A router's gantry beam is a box tube, 200 mm wide and 300 mm high with 8 mm walls and inside corners of 4 mm. It rests on two legs. Where a leg carries it, the thin walls want to lean over into a parallelogram. Design the stiffener that goes inside, above the outer edge of each leg's pad.

The worst case is an emergency stop with the carriage at that end: 4.2 kN upwards from the leg, together with 4.8 kN along the 200 mm side. The stiffener goes in through the tube's open end, which is capped afterwards; then the beam is stress relieved in a furnace. All cables leave the beam before this point. 400 a year.

A solid plate across the tube is the stiffest way to keep its section square, and with no cables to pass it needs no hole.

It is 8 mm S235, laser cut to 181 x 281 mm and welded to the walls. The full inside of the tube is 184 x 284 mm, but mill tolerances on sides and walls can make it some 2.5 mm tighter, and a plate of the full size could jam on its way in. The weld bridges the 1.5 mm left at each wall. The 4.8 kN enters at the lower edge, where the crops leave 151 mm, and shears it over 151 x 8 mm, which is 4 MPa. I match the wall's 8 mm so that the weld joins equal thicknesses.

The corners are cropped by 15 mm at 45 degrees. This clears the tube's 4 mm inside radius, so the plate meets only the flat walls, and no weld has to run into a corner. The four gaps also let air out of the chamber between plate and end cap when the beam is heated.

CAD program (CadQuery, mm):

```python
"""Diaphragm. Stiffens the beam over each leg; its corners are cropped to clear the tube's"""

import cadquery as cq

SIDE_WALL = 8
LEG_TOP = 1206
FLANGE_T = 24
LEG_JOINT = LEG_TOP + FLANGE_T
BEAM_X, BEAM_Z = 100, (LEG_JOINT + FLANGE_T, LEG_JOINT + FLANGE_T + 300)
BEAM_TOP = BEAM_Z[1]
PLAY = 1.5  # at each wall, so that the plate also goes into a tight tube; the weld bridges it

half, low, top, crop = BEAM_X - SIDE_WALL - PLAY, BEAM_Z[0] + SIDE_WALL + PLAY, BEAM_TOP - SIDE_WALL - PLAY, 15
plate = (
    cq.Workplane("XY", origin=(0, 0, (low + top) / 2))
    .box(2 * half, SIDE_WALL, top - low)
    .edges("|Y")
    .chamfer(crop)
)

result = plate
```
